- Turning shell of a robot's hub motor.
- Datum: wheel's middle plane on the axis; outboard is positive, in mm.
- Outer bearing 6002 (15 × 32 × 9), from +10 to +19, where the fixed axle ends.
- Magnet ring: 118 outside, from −11 to +11, bonded in. It turns 0.6 clear of a 105 mm stator, whose windings reach +14 within a 49 radius.
- Inboard cover: 130 outside, meets the hub at −21, with a 117.95 spigot 6 long and six M3 screws on a 62 radius.
- Solid tyre round the outside: 165 across, 46 wide, bonded.
- Room: clear of the wheel arch and the edge of the floor's opening, which stand at +26.
- Load: 120 N, 320 N at worst; 18 N·m peak.
- Runs through mop water.
- 2,000 a year.

At 2,000 a year a die pays, and A380 casts the cup with its bearing boss in one piece. The outboard end is closed by a 3.5 mm face and a 3 mm nose over the axle's tip, so water can get in only from the inboard side.

The 0.6 mm gap to the stator allows little runout. Rim, magnet seat and bearing seat are therefore bored in one chucking after casting. The magnet seat is 118 mm wide and ends on a shoulder at +11, which places the ring. The bearing is pressed into a 42 mm boss that reaches in to +10.

The outside is 130 mm at the joint and narrows by 1° for the die. This leaves a 6 mm wall at the mouth. Its M3 threads, 9 mm deep, have only 1.3 to 1.5 mm of metal on either side, so they are drilled in a jig. The outboard face is powder coated; the rim is masked, so that the tyre bonds to bare metal.

The model, in build123d:

```python
"""Hub."""

import math
from functools import cache
from build123d import *

DOWN = (0, 0, -1)
HANGING = (Align.CENTER, Align.CENTER, Align.MAX)


def sin(degrees):
    return math.sin(math.radians(degrees))


def cos(degrees):
    return math.cos(math.radians(degrees))


def tan(degrees):
    return math.tan(math.radians(degrees))


def circle(radius, angles, centre=(0, 0)):
    return [(centre[0] + radius * cos(a), centre[1] + radius * sin(a)) for a in angles]


CORE = {3: 2.5, 4: 3.3, 5: 4.2, 6: 5}
BEVEL = 0.5
RIM_D, RIM_IN, RIM_OUT, RING_SEAT, RING_D, RING_SHOULDER = 130, -21, 22, 11, 118, 115.6
HUB_FLOOR, HUB_FACE, HUB_NOSE, HUB_DRAFT = 16, 19.5, 23, 1
OUTER_BEARING = (15, 32, 9)
BORE_GRIP = 0.02
OUTER_BEARING_Z, HUB_BOSS_D, HUB_RELIEF_D = 10, 42, 24
COVER_SCREWS, COVER_THREAD = circle(62, range(0, 360, 60)), 9


def outline(*corners):
    """A closed outline through corners (u, v), or (u, v, radius) where the corner is rounded."""
    with BuildSketch() as sketch:
        Polygon(*[corner[:2] for corner in corners], align=None)
        for corner in corners:
            if len(corner) > 2:
                fillet(sketch.vertices().sort_by_distance((*corner[:2], 0))[0], corner[2])
    return sketch.sketch


def holes(plane, spots, diameter, depth):
    """Drills the piece in hand from plane, against its normal."""
    with Locations(plane), Locations(*spots):
        Cylinder(diameter / 2, depth, align=HANGING, mode=Mode.SUBTRACT)


def tapped(plane, spots, thread, depth):
    """Blind threads, drawn at the major diameter, with the tap drill's run-out."""
    holes(plane, spots, thread, depth)
    holes(plane, spots, CORE[thread], depth + thread / 2 + 1)


def turned(*corners):
    """A solid of revolution about z from its half section (radius, z)."""
    with BuildPart() as part:
        revolve(Plane.XZ * outline(*corners), Axis.Z)
    return part.part


AXLE_TIP = OUTER_BEARING_Z + OUTER_BEARING[2]
OUTER_SEAT_D = OUTER_BEARING[1] - BORE_GRIP
RIM_TOP_R = RIM_D / 2 - (RIM_OUT - RIM_IN) * tan(HUB_DRAFT)
HUB_OUTSIDE = [(RIM_D / 2, RIM_IN), (RIM_TOP_R, RIM_OUT), (60, RIM_OUT, 1), (58, HUB_FACE, 1), (23, HUB_FACE, 2), (20, HUB_NOSE, 2), (0, HUB_NOSE)]


def hub_inside(stock=0):
    """Half section of the hub's hollow; stock: what the casting leaves for the lathe on the seats, which then have draft."""
    seat, boss, floor, shoulder = OUTER_SEAT_D / 2 - stock, HUB_BOSS_D / 2, AXLE_TIP - stock, RING_SHOULDER / 2
    corner, ledge = ((seat - 0.4, floor, 0.6), []) if stock else ((seat, floor), [(RING_D / 2, RING_SEAT)])
    return [(0, AXLE_TIP + 1), (HUB_RELIEF_D / 2, AXLE_TIP + 1), (HUB_RELIEF_D / 2, floor), corner, (seat, OUTER_BEARING_Z), (boss, OUTER_BEARING_Z), (boss + 0.3, HUB_FLOOR, 1),
            (shoulder - 0.2, HUB_FLOOR, 1), (shoulder, RING_SEAT), *ledge, (RING_D / 2 - stock, RIM_IN - stock)]


@cache
def make_hub():
    with BuildPart() as hub:
        add(turned(*HUB_OUTSIDE, *hub_inside()))
        chamfer(hub.edges().filter_by(GeomType.CIRCLE).filter_by(lambda e: (round(2 * e.radius, 2), e.arc_center.Z) in ((RING_D, RIM_IN), (OUTER_SEAT_D, OUTER_BEARING_Z))), BEVEL)
        tapped(Plane(origin=(0, 0, RIM_IN), z_dir=DOWN), COVER_SCREWS, 3, COVER_THREAD)
    return hub.part


result = make_hub()
```
